- Two of these hold a quadcopter's camera between its decks, one on each side; 6,000 a year.
- Datum: x from the craft's centre, heights from the lower deck's top.
- The decks are held 20 ±0.05 mm apart by round 5 mm standoffs, screwed at both ends. One stands behind each plate at x = 26.2 and one ahead of it at 68.5. The lower deck is 3 mm thick, the upper 2 mm.
- Lower deck: a slot 1.7 mm wide from x = 32.55 (round end) to 36.5, where it opens inward into the camera's well. The well ends at 63.5 (1 mm corner). Upper deck: slots 5.2 × 1.7 mm at x = 35.6 and 59.
- Camera: M2 pivot at (48.8, 5.2). An M2 lock screw, 9.6 mm from it, sits 135 to 145 degrees round from the lens axis, over the top. Tilt 8 to 53 degrees.
- A cross tie with M3 ends meets the plate at (59.6, −9.2).
- The ground is at −14.
- The camera loads each plate with about 1 N. Nothing may rattle.

The load is small; play is the problem. I make the plate 20.1 ±0.04 mm high between its seats, so the decks always pinch it, by 0.01 to 0.19 mm. Carbon-epoxy sheet of 1.5 mm fits the slots with 0.2 mm to spare.

Two 5 mm tabs enter the upper deck. Below, a foot stops against the slot's rear end and a shoulder on the leg against the well's front, with 0.1 mm play each way until the decks close. Round reliefs of 1.6 mm at the tabs, foot and shoulder let the square edges seat after routing.

The leg runs down to a 3 mm radius end round the cross tie's screw, 1.8 mm above the ground. Its front edge slopes to the shoulder as a lead-in.

The pivot hole and the curved slot are both 2.2 mm, clearance for M2. The slot spans 143 to 210 degrees, which covers the lock screw's range plus the tilt. The plate has no handed features, so one pattern serves both sides.

The model, in CadQuery:

```python
"""Camera side plate, drawn lying flat: heights run along y, the thickness along z."""

from math import acos, atan2, cos, hypot, radians, sin, sqrt
import cadquery as cq

MAIN_T = 3
TOP_T = 2
SIDE_T = 1.5
SCREW_HOLE = 3.2
STANDOFF_L = 20
WINDOW_R = 1.5
RELIEF_D = 1.6  # dog-bone reliefs at tabs and their slots
TAB_PLAY = 0.2  # of each tab and foot in its slot, until the top plate is screwed down: covers the sheet's thickness tolerance
CAMERA_WELL = (36.5, 63.5)  # from and to; it runs back past the tilt slot, so that a camera with a lock screw fits
CAMERA_WELL_R = 1
SIDE_X = (30, 65)
PINCH = 0.1  # the side plates are taller than the standoffs, so the four front screws clamp them between the decks
SIDE_H = STANDOFF_L + PINCH
SIDE_R = 0.5
TAB_X, TAB_L = (35.6, 59), 5
FOOT_X = (TAB_X[0] - TAB_L / 2, 42.5)  # the tab in the main plate
STRAP_NOTCH_L, STRAP_NOTCH_H = 8, 3.4
END_NOTCH_DEPTH, END_NOTCH_MOUTH, END_NOTCH_FLOOR = 2.5, 9.5, 5.5
PIVOT = (48.8, 5.2)
CAMERA_HOLE = 2.2  # ISO 273 clearance for the standard M2 side screws of FPV cameras; pivot and tilt slot both have this size
TILT_R, TILT_SPAN = 9.6, (143, 210)  # curved slot round the pivot, for the lock screw in the camera's upper rear corner
LEG_END, LEG_R = (59.6, -9.2), 3
LEG_NECK = (62, -4)  # from here the leg's front edge swells to its shoulder in the main plate, a lead-in


def outline(corners):
    """A plate through corners (x, y, radius), each rounded by its radius."""
    body = cq.Workplane("XY").polyline([(x, y) for x, y, _ in corners]).close().extrude(SIDE_T)
    for radius in (SIDE_R, WINDOW_R):
        places = [(x, y) for x, y, r in corners if r == radius]
        body = (
            body.edges("|Z")
            .filter(lambda e: any(hypot(e.Center().x - x, e.Center().y - y) < 1e-3 for x, y in places))
            .fillet(radius)
        )
    return body


def corner_gap(radius):
    """How far short of its slot's end a side plate stands, with half its play to go before its corner meets a slot corner of this radius."""
    return radius - sqrt(radius ** 2 - (radius - TAB_PLAY / 2) ** 2) + TAB_PLAY / 2


SHOULDER_X = CAMERA_WELL[1] - corner_gap(CAMERA_WELL_R)


def leg_tangent(x, y, side):
    """Where a straight edge from this point meets the round end of the leg."""
    dx, dy = x - LEG_END[0], y - LEG_END[1]
    a = atan2(dy, dx) + side * acos(LEG_R / hypot(dx, dy))
    return LEG_END[0] + LEG_R * cos(a), LEG_END[1] + LEG_R * sin(a)


rear, front = SIDE_X
middle, tab_top, leg_rear = SIDE_H / 2, STANDOFF_L + TOP_T, FOOT_X[1] + RELIEF_D


def end_notch(x, inward):
    floor = x + inward * END_NOTCH_DEPTH
    return [(x, middle + inward * END_NOTCH_MOUTH / 2, SIDE_R), (floor, middle + inward * END_NOTCH_FLOOR / 2, WINDOW_R),
            (floor, middle - inward * END_NOTCH_FLOOR / 2, WINDOW_R), (x, middle - inward * END_NOTCH_MOUTH / 2, SIDE_R)]


def tab(x):
    return [(x + TAB_L / 2, SIDE_H, 0), (x + TAB_L / 2, tab_top, SIDE_R), (x - TAB_L / 2, tab_top, SIDE_R), (x - TAB_L / 2, SIDE_H, 0)]


def tilt_point(radius, angle):
    a = radians(angle)
    return PIVOT[0] + radius * cos(a), PIVOT[1] + radius * sin(a)


notch_rear, notch_front = (sum(TAB_X) - STRAP_NOTCH_L) / 2, (sum(TAB_X) + STRAP_NOTCH_L) / 2
corners = [
    (rear, 0, 0), (FOOT_X[0], 0, 0), (FOOT_X[0], -MAIN_T, SIDE_R), (FOOT_X[1], -MAIN_T, SIDE_R), (FOOT_X[1], 0, 0),
    (leg_rear, 0, 0), (*leg_tangent(leg_rear, 0, 1), 0), (*leg_tangent(*LEG_NECK, -1), 0),
    (*LEG_NECK, WINDOW_R), (SHOULDER_X, -MAIN_T, SIDE_R), (SHOULDER_X, 0, 0), (front, 0, 0),
    *end_notch(front, -1), (front, SIDE_H, SIDE_R), *tab(TAB_X[1]),
    (notch_front, SIDE_H, SIDE_R), (notch_front, SIDE_H - STRAP_NOTCH_H, WINDOW_R),
    (notch_rear, SIDE_H - STRAP_NOTCH_H, WINDOW_R), (notch_rear, SIDE_H, SIDE_R),
    *tab(TAB_X[0]), (rear, SIDE_H, SIDE_R), *end_notch(rear, 1)]
reliefs = [(x + side * (TAB_L + RELIEF_D) / 2, SIDE_H) for x in TAB_X for side in (-1, 1)]
reliefs += [(FOOT_X[0] - RELIEF_D / 2, 0), (FOOT_X[1] + RELIEF_D / 2, 0), (SHOULDER_X, -RELIEF_D / 2)]

# tilt slot round the camera's pivot
tilt_from, tilt_to = TILT_SPAN
tilt_mid = (tilt_from + tilt_to) / 2
outer, inner = TILT_R + CAMERA_HOLE / 2, TILT_R - CAMERA_HOLE / 2
tilt_slot = (
    cq.Workplane("XY")
    .moveTo(*tilt_point(outer, tilt_from))
    .threePointArc(tilt_point(outer, tilt_mid), tilt_point(outer, tilt_to))
    .tangentArcPoint(tilt_point(inner, tilt_to), relative=False)
    .threePointArc(tilt_point(inner, tilt_mid), tilt_point(inner, tilt_from))
    .tangentArcPoint(tilt_point(outer, tilt_from), relative=False)
    .close()
    .extrude(SIDE_T)
)

leg_end = cq.Workplane("XY").moveTo(*LEG_END).circle(LEG_R).extrude(SIDE_T)
plate = (
    outline(corners)
    .union(leg_end)
    .cut(cq.Workplane("XY").pushPoints(reliefs).circle(RELIEF_D / 2).extrude(SIDE_T))
    .cut(tilt_slot)
    .cut(cq.Workplane("XY").moveTo(*PIVOT).circle(CAMERA_HOLE / 2).extrude(SIDE_T))
    .cut(cq.Workplane("XY").moveTo(*LEG_END).circle(SCREW_HOLE / 2).extrude(SIDE_T))
)

result = plate
```
